Your part joins the rod of a 77 kN balancing cylinder to a forked crank on a robot's arm.

Depths are from the outer face of the fork, the only side with access:
- outer cheek: bore 80 mm, from 0 to 42 mm;
- rod's bearing, 60 × 95 × 46: its middle at 90 mm, inner ring on this part;
- loose spacer: from 113 to 136 mm, against the inner cheek;
- inner cheek: blind bore 60 mm, from 136 to 184 mm.

A cap is screwed on the outer face. It holds this part by three M8 screws on a 40 mm circle, and should press the inner ring against the spacer. The part must come out again for a change of bearing.

The arm turns through 150°, so the pull wanders round the part. It may reach 120 kN in a fault. The robot is built 400 times a year.

Everything enters from one side, so the pin is stepped: 79.96 mm in the outer cheek, 68 mm as a shoulder, 59.99 mm through bearing, spacer and inner cheek. Both seats are ground between the same centres after hardening, so they line up.

Between the middles of the cheeks, 139 mm apart, 77 kN bends the pin with about 2.7 kNm. On 60 mm that is 127 MPa, and under 200 in a fault. Heat-treated 42CrMo4 carries this easily, and it can be hardened.

The shoulder bears on the inner ring. The pin's outer end stands 0.2 mm proud of the crank and its tip ends 2 mm short of the blind bore, so the cap's screws really clamp the ring.

The ring has 0.01 mm of play, and the load wanders, so it could creep and wear its seat. The 60 mm length is therefore induction-hardened to 54 HRC, 1.5 mm deep, and ground.

Two details let the pin be ground and fitted:
- Between the 60 mm length and the shoulder is an undercut 0.3 mm deep and 2.5 mm wide, with radii of 0.8 mm. No grinding wheel can make a sharp corner, and a crack could start there; 77 kN bends the pin there with only 87 MPa. The undercut also goes 0.08 mm into the shoulder, so that this can be ground too and clears the ring's edge.
- A 10 mm hole through the pin's middle lets air out of the blind bore. A solid pin presses 48 mm of it into 2 mm, and is pushed back with up to 6.5 kN until the air has leaked past the 0.01 mm of play. A flat on the inner end would lead the air only into the spacer, which ring and cheek all but close. The hole costs hardly any strength there, is drilled half from each end, and stays open until the cap goes on. Its mouths are widened at 60° for the grinding centres.

The part in build123d (millimetres):

```python
"""Crank pin. Its outer end is at z = 0, 0.2 mm outside the fork's outer face, and depths run toward -z."""

from collections import namedtuple
from math import cos, radians, sin, tan
from build123d import *

SLIP = 0.02
PITCH = {3: 0.5, 4: 0.7, 5: 0.8, 6: 1, 8: 1.25, 10: 1.5, 12: 1.75, 16: 2, 20: 2.5, 24: 3}
DOWN = (0, 0, -1)
Bore = namedtuple("Bore", "at way d depth kind through pitch", defaults=("plain", False, None))
CRANK_FACE = -460
CRANK_FLOOR = -276
FORK = (-418, -322)
CYLINDER_Y = -370
EYE_BEARING = (60, 95, 46)
PIN_HEAD = 40
CRANK_CAP_SCREWS = (49, 20)
CRANK_NIP, PIN_PLAY = 0.2, 0.005  # the cap stands off the crank, so that its screws clamp the bearing's inner ring on the ground pin
UNDERCUT = (0.8, 0.3, 2.5, 0.2)  # much like DIN 509 F: radius, depth, width, and depth of the corner in the shoulder, of which the radius leaves 0.08
PIN_VENT = (5, 7)  # radii of the air hole and of its mouths, which take the grinding centres


def polar(r, angle, centre=(0, 0)):
    return centre[0] + r * cos(radians(angle)), centre[1] + r * sin(radians(angle))


def circle(r, count, centre=(0, 0), first=None):
    """Points evenly round a circle; the first lies half a pitch from +x."""
    first = 180 / count if first is None else first
    return [polar(r, first + 360 * k / count, centre) for k in range(count)]


def rounded(points):
    """A face from corners (u, v) or (u, v, radius)."""
    edges, ends = [], []
    for before, corner, after in zip(points[-1:] + points[:-1], points, points[1:] + points[:1]):
        p = Vector(*corner[:2])
        a, b = (Vector(*before[:2]) - p).normalized(), (Vector(*after[:2]) - p).normalized()
        half, r = radians(a.get_angle(b)) / 2, corner[2] if len(corner) > 2 else 0
        ends.append((p + a * (r / tan(half)), p + b * (r / tan(half))))
        if r:
            edges.append(Edge.make_three_point_arc(ends[-1][0], p + (a + b).normalized() * (r / sin(half) - r), ends[-1][1]))
    edges += [Edge.make_line(a[1], b[0]) for a, b in zip(ends, ends[1:] + ends[:1]) if (a[1] - b[0]).length > 1e-6]
    return Face(Wire(edges))


def section(profile):
    """The sketch of a turned piece, from corners (radius, z)."""
    return Plane.XZ * rounded(profile)


def spun(profile, centre=(0, 0)):
    """A profile of (radius, z) turned about an upright axis."""
    return Pos(*centre) * Solid.revolve(section(profile), 360, Axis.Z)


def cutters(bores):
    """The room that drills, reamers and taps take; a tapped hole is drilled four pitches deeper."""
    out = []
    for b in bores:
        r, profile = b.d / 2, [(0, -0.5), (b.d / 2, -0.5), (b.d / 2, b.depth)]
        if b.kind in ("tap", "ream") and not b.through:
            r, deeper = (tap_drill(b) / 2, 4 * (b.pitch or PITCH[b.d])) if b.kind == "tap" else (r - 0.15, 0.5)
            profile += [(r, b.depth), (r, b.depth + deeper)]
        profile.append((0, profile[-1][1] + (0 if b.through or b.kind == "flat" else 0.6 * r)))
        out.append(Plane(b.at, z_dir=b.way).location * spun(profile))
    return out


def tap_drill(b):
    return round(b.d - (b.pitch or PITCH[b.d]) + 0.01, 1)


def undercut(r, shoulder):
    """Corners of the undercut between a ground length and its shoulder, rising; it runs out at 15 and 8 degrees."""
    radius, deep, wide, behind = UNDERCUT
    return [(r, shoulder - wide), (r - deep, shoulder - wide + deep / tan(radians(15)), radius), (r - deep, shoulder + behind, radius), (r - deep + behind / tan(radians(8)), shoulder)]


def crank_pin_profile():
    """From the cap inward; the hole lets air out of the blind bore."""
    vent, mouth = PIN_VENT
    cone = (mouth - vent) / tan(radians(30))
    head, r, top = PIN_HEAD - SLIP, EYE_BEARING[0] / 2 - PIN_PLAY, CRANK_FACE - CRANK_NIP
    cheek, race, end = top - FORK[0], top - CYLINDER_Y + EYE_BEARING[2] / 2, top - CRANK_FLOOR + 2
    return [(mouth, end), (r - 1, end), (r, end + 1), *undercut(r, race), (r + 4, race), (r + 4, cheek), (head - 1, cheek), (head, cheek + 1), (head, -1), (head - 1, 0),
            (mouth, 0), (vent, -cone), (vent, end + cone)]


PIN_SCREWS = circle(CRANK_CAP_SCREWS[1], 3, first=-30)


def crank_pin_bores():
    return [Bore((*p, 0), DOWN, 8, 16, "tap") for p in PIN_SCREWS]


with BuildPart() as pin:
    revolve(section(crank_pin_profile()), Axis.Z)
    add(cutters(crank_pin_bores()), mode=Mode.SUBTRACT)

result = pin.part
```
